- Keeps a toothed wheel on the end of a keyed shaft. One robot has three such places: a spur pinion and two belt pulleys.
- Shafts: 19, 19 and 17 mm, each with an M5 thread in its end. Each wheel's seat for this part stands 1 mm beyond the shaft's end.
- The largest keyway is 6 mm wide and reaches 12.3 mm from the axis, 12.7 mm at its corners.
- The pulleys have a recess 28 mm across; the shallower is 6 mm deep and must also take the M5 button head, 2.75 mm high.
- The key carries the torque. Straight teeth and a toothed belt give no steady end thrust.
- 900 a year.

One washer for all three places saves a part number, so the tightest of each size decides. It is 27 mm across: that covers the corners of the longest keyway by 0.8 mm and leaves 0.5 mm all round in the pulley recess.

At 3 mm thick, washer and button head together take 5.75 mm of the 6 mm recess. The 1 mm gap to the shaft's end lets the washer press on the wheel and not on the shaft. The hole is 5.5 mm, for an M5 screw.

There is no steady thrust to carry, but the screw's own pull bends the washer across the 19 mm bore. At 2 kN the edge of the hole reaches about 230 MPa, the yield point of S235. An M5 screw of grade 8.8 at its usual 6 N m pulls about 7 kN and would dish the washer. So S235 is enough only if the screw is tightened to no more than 1.5 N m, which gives about 1.75 kN and 200 MPa, and is secured with threadlocker. The disc is laser-cut and blackened, with no further machining.

The model, in build123d:

```python
"""Small end washer."""

from functools import cache
from typing import NamedTuple
from build123d import *

CLEAR = {3: 3.4, 4: 4.5, 5: 5.5, 6: 6.6, 8: 9, 10: 11, 12: 13.5, 16: 17.5, 20: 22}


class Servo(NamedTuple):
    name: str
    grams: int
    flange: float  # square
    flange_t: float
    pilot: float
    pcd: float
    screw: int
    body: float  # across flats
    bevel: float  # off each corner of the body
    length: float  # flange face to the end of the brake housing
    cap: float  # encoder cap
    cap_length: float
    shaft: float
    shaft_length: float
    key: tuple  # DIN 6885 A: width, height, length, depth in the shaft
    end_screw: int
    power_at: float  # power socket above the flange face
    power_out: float  # and its shoulder from the axis
    end_plug: tuple = ()  # one plug for all leads, on the cap's end


SMALL = Servo("AC servo motor 80 frame, 1 kW, 380 V, 3.2 N m at 3000 rpm, up to 5000 rpm, oil seal, 24 V brake of 4 N m, 17-bit absolute encoder", 3400, 80, 8, 70, 90, 5, 80, 25, 120, 74, 28, 19, 35, (6, 6, 25, 3.5), 5, 0, 30)


class Stage(NamedTuple):
    module: float
    pinion_teeth: int
    gear_teeth: int
    angle: float  # where the motor stands round the axis
    width: float
    spigot: float  # the gear's bore
    flange: float  # on the reducer's centre gear
    flange_t: float
    flange_at: float  # its face behind the reducer's mounting face
    screw: int
    pcd: float
    web: float  # the gear's thickness under its screws
    dish: float  # the recess for their heads
    bearing: tuple  # bore, outside, width
    seal: tuple
    sleeve_bore: float
    hub: float  # the pinion's
    washer: tuple  # outside, thickness

    @property
    def distance(self):
        return self.module * (self.pinion_teeth + self.gear_teeth) / 2


J4_STAGE = Stage(1.5, 25, 71, 150, 14, 56, 80, 7, 22, 4, 68, 9, 82, (50, 65, 7), (40, 62, 7), 35, 32, (27, 3))


def end_washer(stage, servo):
    with BuildPart() as washer:
        with BuildSketch():
            Circle(stage.washer[0] / 2)
            Circle(CLEAR[servo.end_screw] / 2, mode=Mode.SUBTRACT)
        extrude(amount=stage.washer[1])
    return washer.part


@cache
def make_small_end_washer():
    return end_washer(J4_STAGE, SMALL)


result = make_small_end_washer()
```
